Each thigh of a toy robot wears a dark trim high on its outer side. The two legs are mirror images, and each gets one, so we need 200,000 a year.

The ABS thigh is rounded and, at this height, symmetric fore and aft about an upright centre line. Measured outward from the leg's seam, it stands 19.8 mm high on that line at z 144 above the floor, 15.6 mm at z 153 and 10 mm at z 159. At the seam it reaches 24.5, 19.5 and 12 mm to each side at those heights. It has two 2.5 mm holes, parallel to the hip axis, 10 mm to each side of the line at z 152, through a 1.8 mm wall.

A second trim sits below, its top edge falling from z 148.8 at 5.8 mm from the line to z 143.5 at 13 mm. The trim carries no load, but small fingers will try to lift it.

Since the thigh is symmetric fore and aft at this height, one trim can serve both legs. I make the outline symmetric about the centre line too. Turned end for end, the same piece fits the mirrored leg, which saves a mould.

It is a chevron band 32 mm wide that follows the thigh's curve. It stands 1.5 mm proud, and its underside keeps 0.05 mm off the surface for cement. Its lower edge stays more than 2 mm above the second trim.

ABS cements well to the ABS thigh, and injection moulding gives the curved underside and the pegs in one shot. The two pegs are 2.4 mm thick and reach 3.3 mm below the band's underside, right through the wall. Being 20 mm apart, they hold the band against twisting. They point along the mould's opening, and the outline has a degree of draft.

The model, in CadQuery:

```python
"""Upper hip accent, drawn in place on the left thigh.

x runs outward from the leg's seam, y backward and z up from the floor; the thigh's centre line stands at y = -1.5.
"""

import math
import cadquery as cq

UP = cq.Vector(0, 0, 1)
WALL = 1.8
DRAFT = 1.0


def flipped(points):
    return [(-p[0], *p[1:]) for p in points[::-1]]


def whole(points):
    """A symmetric outline or set of corners from its half."""
    return [*points, *(p for p in flipped(points) if p[0])]


PEG_D = 2.4  # the trims' pegs, cemented in holes 0.1 larger
THIGH_ROWS = [(91, -19.5, 17, 15.6, 3), (101, -21.2, 19.5, 16.7, 3), (110, -23.5, 21.5, 18.8, 3), (119, -26.5, 23, 20.6, 2.8), (131, -27.7, 24.7, 21.5, 2.7), (144, -26, 23, 19.8, 2.6), (153, -21, 18, 15.6, 2.5), (159, -13.5, 10.5, 10, 2.3), (161.6, -5.5, 2.5, 3.5, 2)]
ACCENT_Y, ACCENT_T = -1.5, 1.5
ACCENT = whole([(6.5, 157.2), (16, 152.4), (14.6, 146.8), (6, 151)])
ACCENT_PEGS = whole([(10, 152)])


def narrowed(outline, inset):
    """The corners of a clockwise outline, moved inward by inset."""
    p = [cq.Vector(*q) for q in outline]
    corners = []
    for before, q, after in zip(p[-1:] + p[:-1], p, p[1:] + p[:1]):
        a, b = (q - before).normalized(), (after - q).normalized()
        corners.append(q + (a + b).cross(UP) * (inset / (1 + a.dot(b))))
    return corners


def prism(outline, start, end, draft):
    """An outline drawn from x = start to x = end, narrowing by the draft on its way."""
    inset = (end - start) * math.tan(math.radians(draft))
    return (
        cq.Workplane("YZ", origin=(start, 0, 0))
        .polyline(outline).close()
        .workplane(offset=end - start)
        .polyline(narrowed(outline, inset)).close()
        .loft(ruled=True)
    )


def arch(row, lean):
    """One section of a lofted half shell: a superellipse that leans in from the parting by the draft."""
    z, a0, a1, depth, power = row
    middle, half, lean = (a0 + a1) / 2, (a1 - a0) / 2, min(lean * depth, 0.3 * (a1 - a0))
    turns = [k * math.pi / 200 for k in range(201)]
    rise = [abs(math.sin(t)) ** (2 / power) if 0 < k < 200 else 0 for k, t in enumerate(turns)]
    fine = [(middle + (half - lean * h) * math.copysign(abs(math.cos(t)) ** (2 / power), math.cos(t)), (depth + 0.5) * h - 0.5) for t, h in zip(turns, rise)]
    run = [0]
    for p, q in zip(fine, fine[1:]):
        run.append(run[-1] + math.dist(p, q))
    points = [fine[0]]
    for k in range(1, 12):
        s = run[-1] * k / 12
        i = sum(r <= s for r in run) - 1
        points.append(tuple(u + (v - u) * (s - run[i]) / (run[i + 1] - run[i]) for u, v in zip(fine[i], fine[i + 1])))
    points.append(fine[-1])
    ways = [cq.Vector(way * depth, -lean, 0).normalized() * (run[-1] / 12) for way in (1, -1)]
    curve = cq.Edge.makeSpline([cq.Vector(h, a, z) for a, h in points], tangents=ways, parameters=list(range(13)), scale=False)
    return cq.Wire.assembleEdges([curve, cq.Edge.makeLine(cq.Vector(-0.5, a0, z), cq.Vector(-0.5, a1, z))])


def evened(rows, count=14):
    """Rows at even steps, on curves that pass through the given ones and never overshoot them."""
    steps = [math.hypot(b[0] - a[0], max(abs(v - u) for u, v in zip(a[1:4], b[1:4]))) for a, b in zip(rows, rows[1:])]
    rates = [[(v - u) / h for u, v in zip(a, b)] for a, b, h in zip(rows, rows[1:], steps)]
    slopes = [rates[0], *([2 * p * q / (p + q) if p * q > 0 else 0 for p, q in zip(a, b)] for a, b in zip(rates, rates[1:])), rates[-1]]
    out = []
    for i in range(count):
        s, k = i * sum(steps) / (count - 1), 0
        while k < len(steps) - 1 and s > steps[k]:
            s, k = s - steps[k], k + 1
        t, h = s / steps[k], steps[k]
        out.append([(1 + 2 * t) * (1 - t) ** 2 * a + t * (1 - t) ** 2 * h * p + t * t * (3 - 2 * t) * b + t * t * (t - 1) * h * q for a, b, p, q in zip(rows[k], rows[k + 1], slopes[k], slopes[k + 1])])
    return out


def lofted(rows, inset=0.0):
    """A smooth half body through rows that rise along z, its skin moved in by inset."""
    rows, wires = evened(rows), []
    for k, (z, a0, a1, depth, power) in enumerate(rows):
        a, b = rows[max(k - 1, 0)], rows[min(k + 1, len(rows) - 1)]
        growth = [way * (b[i] - a[i]) / (b[0] - a[0]) for i, way in ((1, -1), (2, 1), (3, 1))]
        mean = sum(growth) / 3
        lift = inset * mean / math.hypot(1, mean)
        shift = [inset * math.hypot(1, g) - lift * g for g in growth]
        lean = math.tan(math.radians(1.5 * DRAFT)) * min(math.hypot(1, max(map(abs, growth[:2]))), 4)
        wires.append(arch((z + lift, a0 + shift[0], a1 - shift[1], depth - shift[2], power), lean))
    return cq.Workplane(obj=cq.Solid.makeLoft(wires))


def depth_at(shape, y, z):
    """How high a shape stands over a point of its parting plane."""
    line = cq.Edge.makeLine(cq.Vector(0, y, z), cq.Vector(60, y, z))
    return max(v.X for v in line.intersect(shape.val()).Vertices())


def with_pegs(skin, places):
    """What is cut from a trim that lies on the skin, so that its pegs remain."""
    cutter = skin
    for y, z in places:
        tip = depth_at(skin, y, z) - WALL - 1.5
        peg = (
            cq.Workplane("YZ", origin=(tip, y, z))
            .circle(PEG_D / 2)
            .extrude(60 - tip)
            .faces("<X").edges()
            .chamfer(0.3)
        )
        cutter = cutter.cut(peg)
    return cutter


outline, places = ([(ACCENT_Y + y, z) for y, z in points] for points in (ACCENT, ACCENT_PEGS))

result = (
    prism(outline, 1, 30, DRAFT)
    .intersect(lofted(THIGH_ROWS, -ACCENT_T))
    .cut(with_pegs(lofted(THIGH_ROWS, -0.05), places))
)
```
